When the compressed air is off, the upright gun of a spot welder sinks under its own weight. We want something loose to stand under its tip, so that it does not come down on the table.

The table is a bare copper plate that also serves as the other electrode. The tip is a copper cap, 16 mm across with a flat face of 6 mm. Raised, it stands 80 mm above the plate, and the operator slides this piece in beneath it by hand. The gun rests on it with about 100 N. It must not mark cap or plate, and must not join them electrically. One per machine, 60 a year.

It has to insulate, stay softer than copper and stand by itself. Acetal does all three and turns cleanly from rod, so one lathe operation makes it.

I make it 62 mm tall. That leaves 18 mm under the raised tip, enough to push it in without looking closely, and the gun has little way to sink. The load of 100 N on a 6 mm face is 3.5 MPa, which acetal carries without a lasting dent.

The foot is 36 mm across for the first third of the height, so that a nudge does not tip it. From there it tapers to 30, and a 2 mm chamfer leaves a flat top of 26. The cap's face may therefore land up to 10 mm off centre and still be fully carried.

The model, in CadQuery:

```python
"""Table post."""

import cadquery as cq

TABLE_TOP = 780
POST_FOOT, POST_TIP = 36, 30  # parking posts
LEFT_TIP_Z = 842


def spin(*points):
    """A half section, as (diameter, z), revolved about z."""
    half = cq.Workplane("XZ").polyline([(d / 2, z) for d, z in points]).close()
    return half.revolve(360, (0, 0), (0, 1))


height = LEFT_TIP_Z - TABLE_TOP

result = spin(
    (0, 0), (POST_FOOT, 0), (POST_FOOT, height / 3), (POST_TIP, height - 2), (POST_TIP - 4, height), (0, height)
)
```
